Turned by hand at about 0.3 N·m, this screw fixes a fan module to an M3 nut deep in a switch, and must stay in the module when released. Depths count from the spacer face on which it seats: the bore is 3.6 mm to 10.1 mm, at least 3.2 mm to a step at 29.05 mm, 4.5 mm beyond it, then at least 3.4 mm to the module's rear face at 67.75 mm, and the nut begins at 68.3 mm. A 4 × 0.4 mm retaining clip for a 2.3 mm groove can be fitted through a side window between 34.75 and 36.35 mm and will stop on the step; the tip must then be inside the rear face. Its grip may be 10 mm across, and 100,000 are wanted yearly.

The shank is 73 mm long, which puts 4.7 mm into the nut. No stock screw has that length with a groove, so it is cold formed from thicker 23MnB4 wire, its shank extruded, with knurl, thread and groove rolled, then hardened to class 8.8 and zinc plated.

The clip groove starts 35.15 mm under the knob, inside the window. From there the clip can travel 6.1 mm to the step, and the tip draws back to 66.9 mm, 0.85 mm inside the rear face. The groove is the weakest section, 2.3 mm across or 4.15 mm². A hand torque of 0.3 N·m gives about 0.3 / (0.2 × 0.003) = 500 N, so 120 MPa in tension, far below class 8.8's 640 MPa.

The body is 2.86 mm and runs with little play in the 3.2 mm bore; only the threaded end is reduced for rolling. The knob is 9.2 mm across with a straight knurl, and a cross recess helps if it sticks.

CAD program (CadQuery, mm):

```python
"""Thumbscrew. z = 0 is the knob's underside, which seats on the spacer face; depths run toward -z.

Names ending in _X count inward from the outlet face of the module's fan, 10.25 mm deep from the spacer face.
THUMB_X and CLIP_X are taken with the knob KNOB_GAP off its seat.
"""

from math import cos, radians, sin
import cadquery as cq

M3 = 3
OUTLET_L = 33
CATCH_FLANGE = 4.2
NOTCH_L = 4.3
SPACER_L = 10
CLINCH_FACE = 0.1
SHIELD_T = 0.15
PLATE_X = -SHIELD_T - SPACER_L  # the faceplate's front
KNOB_D, KNOB_L, KNOB_GAP, KNURLS, KNURL_H = 9.2, 5.8, 1, 30, 0.25
NECK_D, NECK_L, CROWN_D, CROWN_L = 8.2, 1.2, 7, 0.8  # the knob's plain collar, and its raised crown
THUMB_L = 73
THREAD_L = 8
PITCH = 0.5
SHANK_D = M3 - 0.65 * PITCH
CLIP_GROOVE = 2.3
CLIP_T = 0.4
CLIP_WAY = 0.4  # with the knob seated, the clip stands so far past the near end of the side window
CLIP_X = OUTLET_L - CATCH_FLANGE - NOTCH_L + CLIP_WAY - KNOB_GAP
CROSS_L, CROSS_W, CROSS_H = 3, 0.8, 1.4  # the cross recesses taper, and are drawn with straight sides
BODY_D, POINT_L = 2.86, THREAD_L + 2 * PITCH  # the shanks are full-bodied, and centre what they pass through
THUMB_X = PLATE_X - CLINCH_FACE - KNOB_GAP  # the knob's underside
GROOVE_Z = THUMB_X - CLIP_X


def knurl():
    """Corners of the knob's straight knurl."""
    return [((KNOB_D / 2 - k % 2 * KNURL_H) * cos(a), (KNOB_D / 2 - k % 2 * KNURL_H) * sin(a))
            for k in range(2 * KNURLS) for a in [radians(180 * k / KNURLS)]]


def cross(length, width):
    """Corners of a driver's cross."""
    arm = [(width / 2, -width / 2), (length / 2, -width / 2), (length / 2, width / 2)]
    return [(x * c - y * s, x * s + y * c) for c, s in ((1, 0), (0, 1), (-1, 0), (0, -1)) for x, y in arm]


def rolled_shank(length):
    """A plain shank from z = 0 down, with M3 rolled on its end."""
    return (
        cq.Workplane("XY")
        .circle(BODY_D / 2).extrude(-(length - POINT_L))
        .faces("<Z").workplane().circle(SHANK_D / 2).extrude(POINT_L - THREAD_L)
        .faces("<Z").workplane().circle(M3 / 2).extrude(THREAD_L)
        .faces("<Z").chamfer(0.3)
    )


crown = cq.Workplane(obj=cq.Solid.makeCone(
    CROWN_D / 2, CROWN_D / 2 - CROWN_L, CROWN_L, pnt=cq.Vector(0, 0, KNOB_L - CROWN_L)))

clip_groove = (
    cq.Workplane("XY", origin=(0, 0, GROOVE_Z))
    .circle(M3 / 2).circle(CLIP_GROOVE / 2)
    .extrude(-(CLIP_T + 0.05))
)

screw = (
    cq.Workplane("XY")
    .circle(NECK_D / 2).extrude(NECK_L)
    .faces(">Z").workplane()
    .polyline(knurl()).close().extrude(KNOB_L - NECK_L - CROWN_L)
    .union(crown)
    .faces(">Z").workplane()
    .polyline(cross(CROSS_L, CROSS_W)).close().cutBlind(-CROSS_H)
    .union(rolled_shank(THUMB_L))
    .cut(clip_groove)
)

result = screw
```
